Drive head of a conveyor roller: belts turn it, and it turns the steel tube. Distances run from its outer face toward the tube.

- Belts: two ISO 13050 H8M, 12 mm wide, side by side on 24 teeth, kept from walking off. Nothing over 66 mm across.
- Tube: 60 mm outside, end face at 48.5, bored 56.5 mm for 40 mm. Inside are eight keyways, 5.3 wide at the bore, 0.8 deep and 11 long, with 2.1 mm corners, at 22.5° and every 45°.
- Ball bearing 32 x 9 mm at 34 to 43, fitted from the outer face. Only its outer ring may be touched.
- A still 20 mm shaft begins at 44.
- A still cover's skirt, 38 mm outside and 35.6 inside, reaches in to 5. Its disc's inner face is at 1.7. Form a narrow dust gap round it.
- Loads: 10 N m either way, 400 N belt pull, 1,060 N at the bearing.
- −5 to +40 °C; 10,000 a year.

Teeth, flanges, bearing seat and tube joint all have to run true to each other, so they are one moulding, in glass-filled polyamide for stiffness. The volume carries the mould.

Four jaws draw sideways, so the teeth and the spigot need no taper. Tips are 59.75 mm, with 29 mm between 64 mm flanges. Sixteen of the 48 tooth flanks would hook the jaws and are eased above the root.

The 56.7 mm spigot is 0.2 mm tight in the tube and centres the head. Since plastic relaxes, eight keys are sized to take the torque alone: 350 N on about 54 mm² is 6.5 MPa. Their round flanks also release from the jaws.

The bearing seat is 31.85 mm at mid-width, ending at a 28 mm shoulder that clears the shaft and meets only the outer ring. Twelve ribs join this hub to the rim, which keeps the walls thin. A groove in the outer face surrounds the cover's skirt with at least 0.5 mm of radial gap.

The part in CadQuery (millimetres):

```python
"""Pulley."""

from math import cos, hypot, pi, radians, sin, tan
import cadquery as cq

DRAFT, FINE_DRAFT = 1, 0.5
WALL = 2.5
RIBS, RIB_T, POCKET_R = 12, 1.4, 0.8
LEAD_IN = 0.5
EDGE_R, BREAK = 0.4, 0.2
BEARING_D = 32
BEARING_W = 9
PULLEY_SEAT_D, PULLEY_SEAT_Z = 31.85, 34  # between the belts and the tube
THROAT_D, SHOULDER_D, HUB_D = 32.7, 28, 37.5
PULLEY_SHOULDER_Z = PULLEY_SEAT_Z + BEARING_W
COVER_D = 38
COVER_RISE = 0.7
BOSS_H = 2.5
COVER_PROUD = 3
COVER_WALL = 1.5
SKIRT_T = 1.2
COVER_L = 8
RUN_GAP, FACE_GAP = 0.5, 1
TEETH, BELT_PITCH, PITCH_LINE = 24, 8, 1.37
TIP_D = TEETH * BELT_PITCH / pi - PITCH_LINE
GROOVE_DEPTH, GROOVE_R, FLANK_ANGLE, TIP_R = 3.4, 2.65, 11, 0.75
ROOT_D = TIP_D - 2 * GROOVE_DEPTH
FIRST_GROOVE = 180 / TEETH
JAWS = 4  # the teeth leave the mould sideways, so they have no taper
NOSE_D, NOSE_L = 46, 6
FLANGE_D, FLANGE_T = 64, 2.5
FLANGE_FLARE = 0.2  # draft of the flanges' faces
TEETH_W = 29
NECK_D, NECK_L = 56, 1.5
COLLAR_L, COLLAR_R = 7, 1.5
RIM_BORE = 47.5
TEETH_Z = NOSE_L + FLANGE_T
INNER_FLANGE_Z = TEETH_Z + TEETH_W
NECK_Z = INNER_FLANGE_Z + FLANGE_T
COLLAR_Z = NECK_Z + NECK_L
HEAD_L = COLLAR_Z + COLLAR_L
TUBE_D = 60
TUBE_WALL = 2
TUBE_SEAT_D = 56.5
TUBE_BORE = TUBE_D - 2 * TUBE_WALL
SPIGOT_D, SPIGOT_BORE, SPIGOT_TAPER_L = TUBE_SEAT_D + 0.2, 51.2, 2
PULLEY_SPIGOT_L = 40
KEYS, KEY_PLAY = 8, 0.1
KEYWAY_W, KEYWAY_L, KEYWAY_DEPTH, KEYWAY_R = 6, 11, 0.8, 2.1
KEYWAY_CENTRE, FIRST_KEY = TUBE_SEAT_D / 2 + KEYWAY_DEPTH - KEYWAY_R, 180 / KEYS


def taper(length, draft=DRAFT):
    """What the draft takes off a diameter over a length."""
    return 2 * length * tan(radians(draft))


def section(*corners):
    """Revolved half section. A corner is (diameter, z), or (diameter, z, radius) if it is rounded."""
    points = [(d / 2, z) for d, z, *_ in corners]
    half = cq.Sketch().polygon(points + points[:1])
    for d, z, radius in (corner for corner in corners if len(corner) == 3):
        half = half.reset().vertices(cq.selectors.NearestToPointSelector((d / 2, z, 0))).fillet(radius)
    return cq.Workplane("XZ").placeSketch(half.reset()).revolve(360, (0, 0, 0), (0, 1, 0))


def ribs(top, floor, outer_d, first):
    """Drafted radial ribs from the hub outward"""
    root = RIB_T + taper(top - floor, FINE_DRAFT)
    rib = (
        cq.Workplane("YZ", origin=((HUB_D - WALL) / 2, 0, 0))
        .polyline([(-RIB_T / 2, top), (RIB_T / 2, top), (root / 2, floor), (-root / 2, floor)])
        .close()
        .extrude((outer_d - HUB_D + WALL) / 2)
        .val()
    )
    return cq.Workplane("XY").polarArray(0, first, 360, RIBS).eachpoint(lambda place: rib.moved(place))


def bearing_bore(seat_d, seat_z):
    """Throat, lead-in, seat and shoulder, moulded to size. The seat is tight over the outer ring's whole width"""
    shoulder_z, flare = seat_z + BEARING_W, taper(BEARING_W / 2, FINE_DRAFT)
    return section((0, 0), (THROAT_D, 0), (BEARING_D, seat_z - LEAD_IN), (seat_d + flare, seat_z), (seat_d - flare, shoulder_z),
                   (SHOULDER_D, shoulder_z), (SHOULDER_D + taper(WALL), shoulder_z + WALL), (0, shoulder_z + WALL))


def labyrinth():
    """Recess for the cover, with a groove that its skirt dips into"""
    lip_z = BOSS_H + COVER_RISE + COVER_WALL - COVER_PROUD + FACE_GAP
    floor_z = COVER_L - COVER_PROUD + FACE_GAP
    mouth_d, lip_d = COVER_D + 2 * RUN_GAP, COVER_D - 2 * (SKIRT_T + RUN_GAP)
    return section((0, 0), (mouth_d + taper(floor_z), 0), (mouth_d, floor_z, EDGE_R), (lip_d, floor_z, EDGE_R),
                   (lip_d - taper(floor_z - lip_z), lip_z), (0, lip_z))


def spigot(start, length):
    """Outer corners of a spigot with its lead-in taper"""
    return [(SPIGOT_D, start), (SPIGOT_D, start + length - SPIGOT_TAPER_L), (SPIGOT_D - 2 * LEAD_IN, start + length)]


def keys(start, play):
    """The keyways or, less their play, the keys"""
    return (
        cq.Workplane("XY", origin=(0, 0, start))
        .polarArray(KEYWAY_CENTRE, FIRST_KEY, 360, KEYS)
        .slot2D(KEYWAY_W - 2 * play, 2 * (KEYWAY_R - play), 90)
        .extrude(KEYWAY_L)
    )


def groove(slant):
    """An H8M groove at a slant to its jaw's draw. A flank that would hook the jaw is eased above the root"""
    corners = []
    for side in (-1, 1):
        flank = radians(max(FLANK_ANGLE, FINE_DRAFT - side * slant))
        x, y = -GROOVE_R * sin(flank), GROOVE_R * cos(flank)
        corners += [(GROOVE_R, side * (y + (GROOVE_R - x) * tan(flank))), (x, side * y)][::side]
    return (
        cq.Workplane("XY", origin=(ROOT_D / 2 + GROOVE_R, 0, TEETH_Z))
        .moveTo(*corners[0])
        .lineTo(*corners[1])
        .lineTo(*corners[2])
        .lineTo(*corners[3])
        .threePointArc((-GROOVE_R, 0), corners[0])
        .close()
        .extrude(TEETH_W)
        .rotate((0, 0, 0), (0, 0, 1), slant)
    )


def toothed_ring():
    """The teeth, the same over their whole width."""
    grooves = [groove(FIRST_GROOVE + k * 360 / TEETH - 180 / JAWS) for k in range(TEETH // JAWS)]
    teeth = (
        cq.Workplane("XY", origin=(0, 0, TEETH_Z))
        .circle(TIP_D / 2)
        .circle((ROOT_D - LEAD_IN) / 2)
        .extrude(TEETH_W)
        .rotate((0, 0, 0), (0, 0, 1), FIRST_GROOVE)
    )
    for jaw in range(JAWS):
        for cutter in grooves:
            teeth = teeth.cut(cutter.rotate((0, 0, 0), (0, 0, 1), jaw * 360 / JAWS))
    return (
        teeth.edges("|Z")
        .filter(lambda edge: abs(hypot(edge.Center().x, edge.Center().y) - TIP_D / 2) < 0.01)
        .fillet(TIP_R)
    )


hub_l, end = PULLEY_SHOULDER_Z + WALL, HEAD_L + PULLEY_SPIGOT_L
rim_d, key_end = ROOT_D - BREAK, HEAD_L + KEYWAY_L - LEAD_IN
ramped_keys = keys(HEAD_L, KEY_PLAY).intersect(
    section((TUBE_BORE, HEAD_L), (TUBE_D, HEAD_L), (TUBE_D, key_end - TUBE_WALL), (TUBE_BORE, key_end))
)

# Nose, both flanges, neck, collar and spigot in one; cored from the back round the hub
pulley = section(
    (0, 0), (NOSE_D - taper(NOSE_L), 0, EDGE_R), (NOSE_D, NOSE_L, EDGE_R), (FLANGE_D, NOSE_L, EDGE_R),
    (FLANGE_D, TEETH_Z, EDGE_R), (rim_d, TEETH_Z + FLANGE_FLARE), (rim_d, INNER_FLANGE_Z - FLANGE_FLARE),
    (FLANGE_D, INNER_FLANGE_Z, EDGE_R), (FLANGE_D, NECK_Z, EDGE_R), (NECK_D, NECK_Z + FLANGE_FLARE, EDGE_R),
    (NECK_D, COLLAR_Z, EDGE_R), (TUBE_D, COLLAR_Z, COLLAR_R), (TUBE_D, HEAD_L), *spigot(HEAD_L, PULLEY_SPIGOT_L),
    (SPIGOT_BORE + taper(end - COLLAR_Z, FINE_DRAFT), end), (SPIGOT_BORE, COLLAR_Z),
    (RIM_BORE + taper(PULLEY_SEAT_Z - TEETH_Z), PULLEY_SEAT_Z), (RIM_BORE, TEETH_Z, POCKET_R),
    (HUB_D + taper(hub_l - TEETH_Z, FINE_DRAFT), TEETH_Z, POCKET_R), (HUB_D, hub_l), (0, hub_l),
)
pulley = (
    pulley.union(toothed_ring())
    .union(ribs(hub_l, TEETH_Z, ROOT_D - 2 * LEAD_IN, FIRST_GROOVE))
    .union(ramped_keys)
    .cut(bearing_bore(PULLEY_SEAT_D, PULLEY_SEAT_Z))
    .cut(labyrinth())
)

result = pulley
```
